- The upper bearing surface of a gramophone's hollow arm, which swings about an upright axis and carries the sound upward.
- The arm ends in a straight brass neck, 30 mm outside, 28.6 mm inside and 8 mm high. Datum: the neck's foot.
- Around it is a fixed collar with a 33 mm bore, from 0 to 5 mm. Above that sits a fixed pipe elbow with a 33.2 mm bore, from its end face at 5 mm to a shoulder at 10.3 mm, where the bore narrows to 32 mm.
- The arm must swing almost without friction, yet leak little air into either neighbour; grease is allowed.
- Side load is about 11 N; a pin elsewhere carries the weight.
- The neck is thin pressed sheet and not truly round.
- 400 a year.

Thin pressed sheet can't serve as a bearing, so a turned ring goes over the neck and gives it a true surface. It is free-machining brass, which brazes to the arm and polishes with it.

The outside is 32.9 mm: 0.1 mm of play in the collar, small enough for grease to seal. The ring is 10 mm high, so it spans the joint between collar and elbow and stops 0.3 mm short of the elbow's shoulder.

A 30.1 mm counterbore, 8 mm deep, takes the neck with room for braze. Above it a 2 mm lip closes over the neck's raw end. The lip's bore is 28.6 mm, the same as the neck's, so the air passage has no step between neck and ring. The outer edges and the bore's upper end are chamfered by 0.3 mm.

CAD program (CadQuery, mm):

```python
"""Arm journal. Brazed over the arm's neck; it runs in the collar and, greased, seals in the elbow."""

import cadquery as cq

SLIP = 0.1
BREAK = 0.3
ARM_BORE = 33
ARM_D = 30
ARM_WALL = 0.7
NECK_H = 8
JOURNAL_H = 10

neck = cq.Workplane("XY").circle((ARM_D + SLIP) / 2).extrude(NECK_H)

result = (
    cq.Workplane("XY")
    .circle((ARM_BORE - SLIP) / 2)
    .circle((ARM_D - 2 * ARM_WALL) / 2)
    .extrude(JOURNAL_H)
    .faces("<Z or >Z")
    .edges()
    .chamfer(BREAK)
    .cut(neck)
)
```
